Sample boxes in a laboratory freezer stand on removable shelves. Measure across from the chamber's middle, and front to back from the shelf's middle.

- Four clips carry the shelf, two a side, 270 mm in front of and behind its middle.
- Each clip is 2 mm thick. Its level top runs from 291 mm in to 272 mm from the chamber's middle, and from there to 266 mm a tooth stands 6 mm higher.
- The shelf must lie flat on the clips and be locked by the teeth until someone lifts it.
- On its way out it passes an open inner door at 287 mm on the right and a catch at 292 mm on the left.
- Front to back there is room for 338 mm either way.
- Load: 300 N, spread. A stiffening rail will be fixed under the middle.
- Down to -60 °C, frost, scraping, wiping with disinfectant; bare hands hold the edges.
- 1,200 a year.

Cold, wet and disinfected, the shelf is stainless 304. One 1 mm sheet is laser cut, folded and passivated.

It is 564 mm wide, which leaves 5 mm to the open inner door, and 640 mm deep, which leaves 18 mm at either end. All four edges turn down by 25 mm. They stiffen the deck between the clips and keep the raw edge away from the boxes. At the front and back that edge is not folded over, so it must be deburred for bare hands.

The side edges turn in again by 16 mm, and these lips rest on the clips. Four notches in the lips, 9 mm deep and 6 mm wide, take the teeth with 2 mm on either side. The shelf then has to rise 6 mm before it slides.

Outside each notch the lip still has about 5 mm of flat on the clip, which carries 300 / 4 = 75 N.

CAD program (OpenSCAD, mm):

```openscad
// Shelf.

$fn = 96;

S = 1; // stainless sheet
STRIP_Y = [230, 770];
SHELF_W = 564;
SHELF_D = 640;
SHELF_EDGE = 25;
SHELF_LIP = 16;
SHELF_NOTCH = [9, 6];

length = SHELF_D - 4 * S;
width = SHELF_W - 4 * S;
eps = 0.01;

// upright rectangle with four round corners
module rounded(w, h, r) {
    hull()
        for (x = [r - w / 2, w / 2 - r], y = [r, h - r])
            translate([x, y]) circle(r);
}

// the same with square corners at the bottom, which can reach below zero
module round_top(w, h, r, below = 0) {
    hull() {
        rounded(w, h, r);
        translate([-w / 2, -below]) square([w, below + r]);
    }
}

// top with the side edges and their lips
module sides() {
    rotate([90, 0, 0])
        linear_extrude(length, center = true)
            difference() {
                rounded(SHELF_W, SHELF_EDGE, 2 * S);
                translate([0, S]) rounded(SHELF_W - 2 * S, SHELF_EDGE - 2 * S, S);
                square([SHELF_W - 2 * SHELF_LIP, 4 * S], center = true);
            }
}

// top with the front and back edges
module ends() {
    rotate([90, 0, 90])
        linear_extrude(width, center = true)
            difference() {
                round_top(SHELF_D, SHELF_EDGE, 2 * S);
                round_top(SHELF_D - 2 * S, SHELF_EDGE - S, S, below = eps);
            }
}

// it must be lifted before it slides
module notches() {
    for (x = [-1, 1], y = [-1, 1])
        translate([x * (SHELF_W / 2 - SHELF_LIP), y * (STRIP_Y[1] - STRIP_Y[0]) / 2, 0])
            cube([2 * SHELF_NOTCH[0], SHELF_NOTCH[1], 4 * S], center = true);
}

difference() {
    union() {
        sides();
        ends();
    }
    notches();
}
```
